- Centre of an air-operated shut-off valve for tritium lines. It leads gas from the left port, past a metal tip, to the right port.
- Datum: bracket face z = 0, stem axis x = y = 0. Two M5 bracket screws enter from below at (-9, -9) and (9, 9) mm.
- Line axis: z = 19. Glands of 12.7 x 10.2 mm tube are butt-welded on at x = ±33; the orbital head grips 6.35 mm of straight tube.
- Line nuts, 22.4 mm long with a 15.5 mm back bore, must slide back until their mouths lie behind x = ±48.
- Hard-faced tip: 6 mm sphere radius, pressed down with 1.25 kN. A 16.5 mm bellows foot follows above it.
- Copper gasket: sealed on a 21.5 mm circle at z = 49. The bonnet's 24 mm bore centres just below; an M28 x 1 nut clamps with up to 12 kN.
- Vacuum to 10 bar, at least 35 mm² open, no polymer.
- 300 a year.

Tritium rules out a soft seat, so the seat is cut in the body: an 8 mm throat opening into a 90 degree cone 0.5 mm deep. The tip touches it on an 8.5 mm circle, with 1250/26.7 = 47 N/mm. The 316L is softer than the tip's facing and conforms to it.

Three hundred a year don't repay casting or forging tools, so the body is milled from bar. Neck, sealing bead and seat are turned in one chucking to share an axis. The seat is lapped after electropolishing.

All passages are straight drillings. The 8 mm one to the outlet leans 30 degrees, so the drill enters through the neck and leaves 2 mm of metal beside the seat. The smallest bore, 7.5 mm, has 44 mm².

The nut's pull runs from the neck's thread up to the sealing bead, so it squeezes the pilot, 23.95 mm outside and 19 mm inside: 12,000 N/167 mm² = 72 MPa, where annealed 316L yields at about 170. The thread relief lies below the thread and sees none of it. The block ends at x = ±22.25, which lets the nuts' mouths go back to 44.65. Behind the weld lands the stubs grow to 15.2 mm, still inside the nuts' bore.

The model, in build123d:

```python
"""Body."""

import math
from build123d import *

FIT = 0.05  # play of sliding and centring fits, off the shaft
EDGE = 0.3  # broken edges
DRILL_POINT = 140
PORT_Z = 19
PORT_BORE = 10.2
BEAD_H = 0.4
BEAD_R = 1
SHANK_D = 15.2
TUBE_D, WELD_LAND, STUB_END = 12.7, 6.35, 33  # butt weld under the nut, between straight lands for the orbital head's collets
WELD_TAPER = WELD_LAND + (SHANK_D - TUBE_D) / 2
BLOCK_L, BLOCK_W, BLOCK_H = 44.5, 32, 33.5
NECK_D, NECK_FOOT, NECK_RELIEF = 28, 35.5, 2.5
FINE = 1  # pitch of the neck's thread
NECK_TOP, CHAMBER_D, PILOT_D, PILOT_H = 49, 19, 24, 3  # the pilot centres the bonnet on the seat
SEAL_D = 21.5
SEAT_Z, SEAT_W, THROAT_D, THROAT_END = 25, 0.5, 8, 15  # 90 degree seat
INLET_D, INLET_STEP, OUTLET_END = 7.5, 13, 10.5
SLANT_D, SLANT_X, SLANT_ANGLE = 8, 15, 30  # from the chamber to the outlet's axis
MOUNT_D, MOUNT_TAP, MOUNT_DRILL, MOUNT_HOLES = 5, 8, 10.5, ((-9, -9), (9, 9))  # two M5 in the base
PILOT_Z = NECK_TOP - BEAD_H - PILOT_H
COARSE = {1.6: 0.35, 2: 0.4, 3: 0.5, 4: 0.7, 5: 0.8}  # thread pitches
UP = (Align.CENTER, Align.CENTER, Align.MIN)


def outline(*corners, bore=False):
    """(diameter, z) points of a turned outside or bore, from below; a third number chamfers that corner."""
    face = 2 if bore else -2
    path = [(corners[0][0] + face, corners[0][1]), *corners, (corners[-1][0] + face, corners[-1][1])]
    points = []
    for before, (d, z, *size), after in zip(path, corners, path[2:]):
        for other in (before, after) if size else ():
            share = size[0] / math.hypot((other[0] - d) / 2, other[1] - z)
            points.append((d + (other[0] - d) * share, z + (other[1] - z) * share))
        points += [] if size else [(d, z)]
    return points


def section(points):
    """The half section between an outline and its axis."""
    with BuildSketch(Plane.XZ) as half:
        Polygon(*dict.fromkeys([(0, points[0][1]), *[(d / 2, z) for d, z in points], (0, points[-1][1])]), align=None)
    return half.sketch


def band(d0, d1, z, width):
    """The section of a groove or ring."""
    with BuildSketch(Plane.XZ) as ring:
        with Locations((min(d0, d1) / 2, z)):
            Rectangle(abs(d1 - d0) / 2, width, align=Align.MIN)
    return ring.sketch


def point(d, angle=DRILL_POINT):
    """The height of a drill's point."""
    return d / 2 / math.tan(math.radians(angle / 2))


def drilled(d, depth, angle=DRILL_POINT):
    """The section of a drilled hole that runs from z = 0 along +z."""
    return section([(d, 0), (d, depth), (0, depth + point(d, angle))])


def tapped(d, length, depth, angle=DRILL_POINT):
    """The same for a blind thread."""
    core = d - COARSE[d]
    return section([(d, 0), (d, length), (core, length), (core, depth), (0, depth + point(core, angle))])


STUB = [(TUBE_D, 0), (TUBE_D, WELD_LAND), (SHANK_D, WELD_TAPER)]
NECK_OUT = outline((NECK_D, BLOCK_H), (NECK_D, PILOT_Z, 0.7), (PILOT_D - FIT, PILOT_Z), (PILOT_D - FIT, PILOT_Z + PILOT_H, 0.2))
NECK_GROOVE = (NECK_D - 1.5 * FINE, NECK_D, NECK_FOOT, NECK_RELIEF)
CHAMBER = outline((THROAT_D, THROAT_END), (THROAT_D, SEAT_Z, SEAT_W), (CHAMBER_D, SEAT_Z), (CHAMBER_D, PILOT_Z + PILOT_H, 0.2), bore=True)

with BuildPart() as body:
    Box(BLOCK_L, BLOCK_W, BLOCK_H, align=UP)
    chamfer(body.edges(), EDGE)
    revolve(section(NECK_OUT), Axis.Z)
    revolve(band(*NECK_GROOVE), Axis.Z, mode=Mode.SUBTRACT)
    with Locations((0, 0, NECK_TOP - BEAD_R)):
        Torus(SEAL_D / 2, BEAD_R)  # sealing bead
    inlet, outlet = (Plane((side * STUB_END, 0, PORT_Z), z_dir=(-side, 0, 0)) for side in (-1, 1))
    for end in (inlet, outlet):
        revolve(end * section([*STUB, (SHANK_D, STUB_END - BLOCK_L / 2)]), Axis(end.origin, end.z_dir))
    revolve(section([(0, THROAT_END - point(THROAT_D)), *CHAMBER]), Axis.Z, mode=Mode.SUBTRACT)
    for end, d, depth in ((inlet, PORT_BORE, STUB_END - INLET_STEP), (inlet, INLET_D, STUB_END), (outlet, PORT_BORE, STUB_END - OUTLET_END)):
        revolve(end * drilled(d, depth), Axis(end.origin, end.z_dir), mode=Mode.SUBTRACT)
    with Locations(Location((SLANT_X, 0, PORT_Z), (0, -SLANT_ANGLE, 0))):
        Cylinder(SLANT_D / 2, NECK_TOP - PORT_Z, align=UP, mode=Mode.SUBTRACT)
    for x, y in MOUNT_HOLES:
        revolve(Pos(x, y) * tapped(MOUNT_D, MOUNT_TAP, MOUNT_DRILL), Axis((x, y, 0), (0, 0, 1)), mode=Mode.SUBTRACT)

result = body.part
```
